On top of a robot's wrist sits a control cap with three push keys, and this part closes it. The datum is the wrist's flat top. A 1.6 mm circuit board lies on it, and round the board stands a translucent ring, 4 mm high and 73.6 mm across at its top, that carries the lid's edge. A foam gasket seals the ring's foot, and glue all round its top seals it to the lid. Over 44° at each key the ring is set back to 35.8 mm radius, and no light may show there. The keys are 9 mm across, at 27 mm radius, at −30°, 90° and 210°; their soft collars need holding down at 4 mm. Three 2.2 mm tapping screws, with heads 1.8 mm high and rubber washers 4.2 mm across, enter the wrist at 24 mm radius, at 30°, 150° and 270°. They must also hold the board. Fingers and splashes reach the lid. Yearly number: 800.

One moulding in PC-ABS can cover, clamp and mask at once. The lid is a 2 mm disc with a rounded rim that lies on the ring at 4 mm, and its flat underside holds the keys' collars.

Three pillars reach down to the board, so the same screws hold lid and board. Their wells are 2.5 mm deep. With the washer squeezed to 0.5 mm the head ends 0.2 mm below the surface, where a hand doesn't feel it. The 4.6 mm wells fit the washers, which keep water out of the screw holes.

Beside each key a skirt, 43.4° wide and about 1 mm thick, fills the ring's set-back to block its light. The lid is white, and ordinary white PC-ABS this thin glows with a lamp behind it, so it must be moulded in a light-blocking grade. The skirts taper toward their roots inside and out, so the mould parts at their ends. Key holes of 9.4 mm leave 0.2 mm all round.

CAD program (FreeCAD, mm):

```python
"""Cap lid. Its z counts from the wrist cover's top."""

import math

import FreeCAD as App
import Part
from FreeCAD import Vector

Z = Vector(0, 0, 1)


def spaced(count, first=0):
    return [first + 360 * k / count for k in range(count)]


def half_section(profile):
    """The half section with the corners (r, z)."""
    corners = [Vector(r, 0, z) for r, z in profile]
    return Part.Face(Part.makePolygon(corners + corners[:1]))


def polar(r, angle, z):
    return Vector(r * math.cos(math.radians(angle)), r * math.sin(math.radians(angle)), z)


BOARD_THICKNESS = 1.6
LIGHT_HEIGHT = 4
LIGHT_R = (34.7, 37.3, 36.8)  # inside, foot and top
LIGHT_GAP = 44  # degrees of white beside each key
SKIRT_R = 35.9
LID_THICKNESS = 2
KEY_R, KEY_D, KEY_ANGLES = 27, 9, spaced(3, -30)
LID_SCREW_R, LID_SCREW_ANGLES, LID_WELL_R = 24, spaced(3, 30), 2.3
LID_WASHER_SQUEEZED = 0.5


def key_sectors(profile, angle):
    section = half_section(profile)
    return [
        section.rotated(Vector(), Z, middle - angle / 2).revolve(Vector(), Z, angle)
        for middle in KEY_ANGLES
    ]


_, foot, top = LIGHT_R
crown = LIGHT_HEIGHT + LID_THICKNESS

lid = Part.makeCone(top, top - 0.2, LID_THICKNESS, Vector(0, 0, LIGHT_HEIGHT))
lid = lid.makeFillet(1.4, [e for e in lid.Edges if e.CenterOfMass.z > crown - 0.01])

added = key_sectors(
    [(SKIRT_R + 0.1, 0), (foot, 0), (top, LIGHT_HEIGHT), (SKIRT_R - 0.05, LIGHT_HEIGHT)],
    LIGHT_GAP - 0.6,
)
for angle in LID_SCREW_ANGLES:
    added.append(Part.makeCone(3.7, 3.8, LIGHT_HEIGHT - BOARD_THICKNESS, polar(LID_SCREW_R, angle, BOARD_THICKNESS)))
lid = lid.multiFuse(added).removeSplitter()

holes = []
for angle in LID_SCREW_ANGLES:
    well_depth = LID_THICKNESS + LID_WASHER_SQUEEZED
    well = Part.makeCylinder(LID_WELL_R, well_depth, polar(LID_SCREW_R, angle, crown - well_depth))
    holes.append(well.fuse(Part.makeCylinder(1.25, crown, polar(LID_SCREW_R, angle, 0))))
for angle in KEY_ANGLES:
    holes.append(Part.makeCylinder(KEY_D / 2 + 0.2, LID_THICKNESS, polar(KEY_R, angle, LIGHT_HEIGHT)))
for hole in holes:
    lid = lid.cut(hole)

result = lid.removeSplitter()
Part.show(result)
```
